- Carries a drone's spinning motor bell and propeller in two bearings.
- Datum: underside of the lower bearing, z up.
- Bearings: 6003, bore 17 mm, at z 0 to 10 and z 24 to 34; inner rings 22.8 mm outside, with a loose spacer between them, 17.2 mm in bore and 14 mm long. The fixed housing ends level with the upper bearing's top.
- Bell: its roof lies from z 42 to 46, with a 12 mm centre bore.
- Propeller hub: stands on the bell, with a 12.1 mm bore. Four M4 screws on a 31 mm circle come down through hub and bell, and end 5 mm below the bell's underside.
- Below the lower bearing 9 mm are free, reachable only from underneath.
- Load: 420 N upward pull at up to 3,320 rpm. Drive torque passes from bell to hub, not through the shaft.
- Chemical spray falls from above.
- 1,200 yearly.

The rotor tries to pull the shaft up out of its bearings, so the lower end is threaded M8, 16 mm deep, for a screw and washer under the lower bearing. The washer is made 21.5 mm across, to bear on the inner ring alone; a standard M8 washer, 16 mm across, would slip through the 17 mm bore and let the rotor go. At 420 N that screw sees about 11 MPa.

The journal is 17.01 mm, a light press in both bearings. Above it a 22 mm shoulder, only 0.6 mm high, rests on the upper inner ring. The flange over it is 40 mm across and covers the whole bearing, and the narrow gap keeps spray out.

The flange is 7.4 mm thick, so the four M4 screws find 5 mm of thread without reaching the housing. They clamp bell and hub to it. A 12.03 mm spigot presses into the bell and goes on 5 mm into the hub, which centres both.

303 stainless turns well and needs no plating. Journal, shoulder and flange are cut in one set-up. The spigot is cut in a second and must run true to the journal, because it centres the bell.

The part in FreeCAD (millimetres):

```python
"""Motor shaft. Here z = 0 lies 39 mm below the underside of the lower bearing."""

import math
import FreeCAD as App
import Part
from FreeCAD import Vector

SHAFT_D = 17
BEARING_W = 10
BEARING_ZS = (39, 63)
BELL_UNDER = 81
BELL_TOP = 85
HUB_PCD = 31
PITCH = {3: 0.5, 4: 0.7, 5: 0.8, 6: 1.0, 8: 1.25, 24: 2.0}
UP, DOWN = Vector(0, 0, 1), Vector(0, 0, -1)


def sin(angle):
    return math.sin(math.radians(angle))


def cos(angle):
    return math.cos(math.radians(angle))


def turned(profile):
    """Revolves (radius, z) points about z."""
    points = [Vector(r, 0, z) for r, z in profile]
    face = Part.Face(Part.makePolygon(points + points[:1]))
    return face.revolve(Vector(0, 0, 0), UP, 360)


def drilled(shape, bores):
    """Cuts holes with their drill points. A tapped one has its thread's diameter for the length "tap"."""
    for at, along, d, depth, tap in bores:
        wall = [(d / 2, -0.01)]
        r = d / 2
        if tap < depth:
            r = (d - PITCH[d]) / 2
            wall += [(d / 2, tap), (r, tap)]
        tip = r * math.tan(math.radians(31))
        tool = turned([(0, -0.01), *wall, (r, depth), (0, depth + tip)])
        tool.Placement = App.Placement(at, App.Rotation(UP, along))
        shape = shape.cut(tool)
    return shape


def shaft_end(r, z, way_in, c=0.5):
    """A chamfered end of a turned profile."""
    return [(r - c, z), (r, z + way_in * c)][::way_in]


TOWER_TOP = BEARING_ZS[1] + BEARING_W
SPIGOT_D = 12
HUB_BOLTS = [(HUB_PCD / 2 * cos(a), HUB_PCD / 2 * sin(a)) for a in (45, 135, 225, 315)]
FLANGE_Z, JOURNAL_R = TOWER_TOP + 0.6, SHAFT_D / 2 + 0.005  # the narrow gap keeps spray off the upper bearing
SHAFT = [*shaft_end(JOURNAL_R, BEARING_ZS[0] + 0.3, 1), (JOURNAL_R, TOWER_TOP), (11, TOWER_TOP), (11, FLANGE_Z), (20, FLANGE_Z), *shaft_end(20, BELL_UNDER, -1),
         (SPIGOT_D / 2 + 0.015, BELL_UNDER), *shaft_end(SPIGOT_D / 2 + 0.015, BELL_TOP + 5, -1)]
# at, along, diameter, depth, tap
SHAFT_HOLE = (Vector(0, 0, BEARING_ZS[0] + 0.3), UP, 8, 22, 16)
SHAFT_HOLES = [(Vector(x, y, BELL_UNDER), DOWN, 4, 9.5, 9.5) for x, y in HUB_BOLTS]

piece = turned([(0, SHAFT[0][1]), *SHAFT, (0, SHAFT[-1][1])])
piece = drilled(piece, [SHAFT_HOLE, *SHAFT_HOLES])

result = piece
Part.show(result)
```
